The spindle joins a motor's shaft to the roller cage of a hose pump. Distances run forward from the rear disc's inner face. Two discs, each 5 mm thick with a 12 mm bore, must sit 22.2 mm apart, inner face to inner face. Each is held by four M3 screws at 11 mm radius, which reach 7 mm past the disc.

The motor's shaft is 8 mm with a flat, enters from behind and ends at 6 mm. In front, a ball bearing of 8 mm bore lies from 29 to 34 mm and must take no end load. The rollers leave free a space of 20 mm radius round the axis. The torque is 0.95 N m, and the rollers push sideways with about 210 N, shared by the motor's shaft and the front bearing. We need 80 a year.

Disc spacing and alignment matter most, so one turned piece sets both. A 30 mm drum, 22.2 mm long, spaces the discs with its end faces, and 11.96 mm spigots at each end centre them. The drum stays well inside the 20 mm left by the rollers and has room for M3 threads at 11 mm radius, tapped 8 mm deep. If one disc took all the torque, each screw would carry 0.95 / (4 x 0.011) = 22 N.

The 8.02 mm bore is 13 mm deep and ends at 6 mm, so the spindle seats on the shaft's end and needs no setting. An M4 set screw presses on the flat.

At the front, a 7.98 mm nose slides in the bearing. The shoulder behind it stops 0.8 mm short, so no end load gets through. With half the side load, 105 N, acting 3.3 mm from the shoulder, the nose sees 7 MPa. Aluminium 6061 is ample for that, and turns easily. The nose is turned first, then the motor end, and the screw holes are drilled in a jig.

The model, in OpenSCAD:

```openscad
// Rotor spindle. z = 0 is the shoulder of the rear disc; the motor's shaft enters from below. The nose floats endways in its bearing.

$fn = 96;
eps = 0.01;

LEAD_IN = 0.3;
B688 = [8, 10.6, 11, 16, 5];
SHAFT_L = 21;
PUMP_SHAFT_D = 8;
PUMP_MOTOR_Z = 4;
DISC_GAP = 22.2;
DISC_SCREW_R = 11;
ROTOR_Z = 19;  // from the back of the pump to the rear disc's inner face, z = 0 here; PUMP_MOTOR_Z, the motor's face, is measured from that back too
ROLLERS = 4;
ROLLER_START = 45;
SPINDLE_D = 30;
SPIGOT_D = 12;
SPINDLE_TAIL = 7;
SPINDLE_NECK = 6;
SPINDLE_SCREW_Z = 3.2;
SPINDLE_TAP = 8;
SPIGOT_FIT = SPIGOT_D - 0.04;
NOSE_D = B688[0] - 0.02;
NOSE_L = 6;
SPINDLE_BORE = PUMP_SHAFT_D + 0.02;
SPINDLE_EDGE = 0.4;
SPINDLE_BORE_L = PUMP_MOTOR_Z + SHAFT_L - ROTOR_Z + SPINDLE_TAIL;  // the rotor seats on the end of the motor's shaft

// A round piece about z from its [radius, z] corners.
module turned(profile) {
    rotate_extrude() polygon(profile);
}

module round_rotor(radius, start = ROLLER_START) {
    for (k = [0 : ROLLERS - 1])
        rotate([0, 0, start + k * 360 / ROLLERS])
            translate([radius, 0, 0])
                children();
}

shoulder = DISC_GAP + SPINDLE_NECK;
spigot = SPIGOT_FIT / 2;
nose = NOSE_D / 2;
edge = SPINDLE_EDGE;

module body() {
    turned([
        [0, -SPINDLE_TAIL],
        [spigot - edge, -SPINDLE_TAIL],
        [spigot, edge - SPINDLE_TAIL],
        [spigot, 0],
        [SPINDLE_D / 2, 0],
        [SPINDLE_D / 2, DISC_GAP],
        [spigot, DISC_GAP],
        [spigot, shoulder - 2 * edge],
        [spigot - 2 * edge, shoulder],
        [nose, shoulder],
        [nose, shoulder + NOSE_L - edge],
        [nose - edge, shoulder + NOSE_L],
        [0, shoulder + NOSE_L]
    ]);
}

// The motor shaft's bore, with its lead-in.
module bore() {
    translate([0, 0, -SPINDLE_TAIL])
        turned([
            [0, -eps],
            [SPINDLE_BORE / 2 + LEAD_IN + eps, -eps],
            [SPINDLE_BORE / 2, LEAD_IN],
            [SPINDLE_BORE / 2, SPINDLE_BORE_L],
            [0, SPINDLE_BORE_L]
        ]);
}

// A disc screw's hole: 3 mm at both ends, 2.5 mm between.
module disc_screw() {
    translate([0, 0, -eps])
        cylinder(d = 3, h = SPINDLE_TAP + eps);
    translate([0, 0, DISC_GAP - SPINDLE_TAP])
        cylinder(d = 3, h = SPINDLE_TAP + eps);
    translate([0, 0, -eps])
        cylinder(d = 2.5, h = DISC_GAP + 2 * eps);
}

difference() {
    body();
    bore();
    round_rotor(DISC_SCREW_R) disc_screw();
    // The radial screw onto the motor's shaft.
    translate([0, 0, SPINDLE_SCREW_Z])
        rotate([-90, 0, 0])
            cylinder(d = 4, h = SPINDLE_D / 2 + eps);
}
```
